- Clamps the lower end of a rubber bellows under a mowing motor's cup, and carries the sealed motor's heat to the air.
- Datum: the motor's mounting face, z 0 on the shaft's axis, z up (mm).
- Motor: four M4 threads, 8 deep, on 17.5 radius at 45° and every 90°; a spigot 25 across and 2 high.
- Cup: floor from z 0 to −3, with a collar down to z −4.6. A hole through both, 43.3 across with flats 36.3 apart, keys the plate.
- Bellows: flange 2 thick, from 25 to about 37 radius, against the cup at z −3; squeeze it by a fifth.
- Disc hub: an 18 neck turns on the axis up to z −7; its flange, 50 across, turns at z −15.
- The air below is stirred by a disc at 2,500 rpm. Wet grass.
- 60,000 a year.

Heat has to pass from the motor's face, through a plastic cup, to the air. That calls for metal in one piece, and at this volume a die casting gives fins and holes without machining.

A hub, 43 mm across with two flats, reaches through the cup's floor to within 0.2 mm of the motor itself. The flats stop it turning. Below it is a plate 74 mm across and 2.5 mm thick. The plate meets the cup's collar at z −4.6, which leaves 1.6 mm for the 2 mm rubber: the fifth asked for, however hard the screws are tightened.

The cup's floor with its collar is 4.6 mm high, and a hub of the same height can't be relied on to bear together with it. One 0.1 mm short leaves an air gap of about 5 K/W over its 750 mm²; one 0.1 mm long leaves the cup loose under the motor. So the hub is 4.4 mm high, and the gap is filled with a curing heat-conducting silicone of 3 W/m K, spread on the hub before it goes in. With 0.1 mm either way on each part the gap is 0.4 mm at most, or 0.2 K/W; 0.3 ml fills it.

Twenty radial fins, 6 mm high, add about 3,000 mm² in the disc's draught. They end at z −13.1, 1.9 mm above the turning hub. The temperature rise is to be tested.

The middle hole is 20 mm, 1 mm clear of the neck all round. The motor's four screws hold everything. Black paint protects the casting.

CAD program (build123d, mm):

```python
"""Bellows plate. It clamps the bellows and cools the mowing motor: silicone joins the hub to the motor's face, and the fins stand in the disc's draught (2 K/W by estimate). Here the motor's face lies at z 33, not at z 0"""

import math
from build123d import *

DRAFT = 0.8  # degrees, where no other draft is given
WALL = 3  # the cup's floor
M4_CLEAR = 4.5
HUB_NECK = 18
CUP_Z = 30
MOTOR_SCREW_R = 17.5
MOTOR_SPIGOT = 25
PLATE_D, PLATE_THICK, PLATE_HUB, PLATE_FINS = 74, 2.5, (43, 36), (20, 6)  # the hub across and over its flats; count and height of the fins
BELLOWS_FLANGE = 1.6
HUB_GAP = 0.2  # from hub to motor, filled with heat-conducting silicone, so that the plate surely bears on the cup's collar


def slope(degrees=DRAFT):
    return math.tan(math.radians(degrees))


def oblong(x0, x1, y0, y1, r=0):
    return [(x1, y0, r), (x1, y1, r), (x0, y1, r), (x0, y0, r)]


def centred(x, y, length, width, r=0):
    return oblong(x - length / 2, x + length / 2, y - width / 2, y + width / 2, r)


def polar(r, degrees, x=0, y=0):
    return x + r * math.cos(math.radians(degrees)), y + r * math.sin(math.radians(degrees))


def outline(corners, z=0, inset=0):
    """The edges of a polygon with rounded corners, moved inward by inset."""
    spots = [Vector(c[0], c[1], z) for c in corners]
    hand = math.copysign(1, sum(a.cross(b).Z for a, b in zip(spots, spots[1:] + spots[:1])))
    arcs = []
    for k, corner in enumerate(corners):
        a, b = (spots[k] - spots[k - 1]).normalized(), (spots[(k + 1) % len(spots)] - spots[k]).normalized()
        turn = math.atan2(a.cross(b).Z, a.dot(b))
        tip = spots[k] + Vector(0, 0, hand).cross(a + b) * (inset / (1 + a.dot(b)))
        r = max(corner[2] - inset * hand * math.copysign(1, turn), 0.3) if corner[2] else 0
        reach = r * math.tan(abs(turn) / 2)
        arcs.append((tip - a * reach, tip + (b - a).normalized() * (r / math.cos(turn / 2) - r) if r else None, tip + b * reach))
    edges = []
    for (start, middle, end), following in zip(arcs, arcs[1:] + arcs[:1]):
        if middle is not None:
            edges.append(Edge.make_three_point_arc(start, middle, end))
        edges.append(Edge.make_line(end, following[0]))
    return edges


def plan(corners, z=0, inset=0):
    return Face(Wire(outline(corners, z, inset)))


def prism(corners, z0, z1, draft=DRAFT, inset=0):
    """The outline at z0, drawn to z1 and narrowing on the way."""
    if not draft:
        return Solid.extrude(plan(corners, z0, inset), (0, 0, z1 - z0))
    return Solid.make_loft([Wire(outline(corners, z0, inset)), Wire(outline(corners, z1, inset + abs(z1 - z0) * slope(draft)))], ruled=True)


def cone(x, y, z0, z1, d, draft=DRAFT):
    """A round of diameter d at z0 that narrows toward z1."""
    base, high = Plane((x, y, z0), z_dir=(0, 0, z1 - z0)), abs(z1 - z0)
    return Solid.make_cone(d / 2, d / 2 - high * slope(draft), high, base) if draft else Solid.make_cylinder(d / 2, high, base)


def profile(points):
    """Half a section (radius, z), to be revolved; a third number rounds that corner."""
    if any(len(p) > 2 for p in points):
        return Plane.XZ * plan([(*p, 0)[:3] for p in points])
    return Face(Wire.make_polygon([(r, 0, z) for r, z in points]))


def turned(points):
    return Solid.revolve(profile(points), 360, Axis.Z)


def motor_screws():
    return [polar(MOTOR_SCREW_R, 45 + 90 * k) for k in range(4)]


def plate_hub(z0, z1, grow=0):
    """The part of the bellows plate that reaches through the cup's floor; two flats key it there."""
    across, flats = PLATE_HUB
    return cone(0, 0, z0, z1, across + 2 * grow, 1.5) & prism(centred(0, 0, flats, 2 * across), z0, z1, 1.5, -grow)


PLATE_Z = CUP_Z - BELLOWS_FLANGE - PLATE_THICK

r, top, face, (fins, high) = PLATE_D / 2, PLATE_Z + PLATE_THICK, CUP_Z + WALL - HUB_GAP, PLATE_FINS
neck, spigot = HUB_NECK / 2 + 1, MOTOR_SPIGOT / 2 + 0.1
with BuildPart() as plate:
    revolve(profile([(0, PLATE_Z), (r, PLATE_Z), (r - 0.1, top), (0, top)]), Axis.Z)
    add([plate_hub(top, face), *[Rot(0, 0, k * 360 / fins) * prism(oblong(MOTOR_SCREW_R + 6, r - 1, -0.7, 0.7), PLATE_Z - high, PLATE_Z + 0.5, -2) for k in range(fins)]])
    add([turned([(0, PLATE_Z), (neck, PLATE_Z), (neck + 0.1, top), (spigot, top), (spigot + 0.15, face), (0, face)]), *[cone(x, y, PLATE_Z, face, M4_CLEAR, -1.5) for x, y in motor_screws()]], mode=Mode.SUBTRACT)
    add(prism(oblong(r - 0.4, r + 5, -20, 20), PLATE_Z, top, -2), mode=Mode.SUBTRACT)  # a flat for the gate

result = plate.part
```
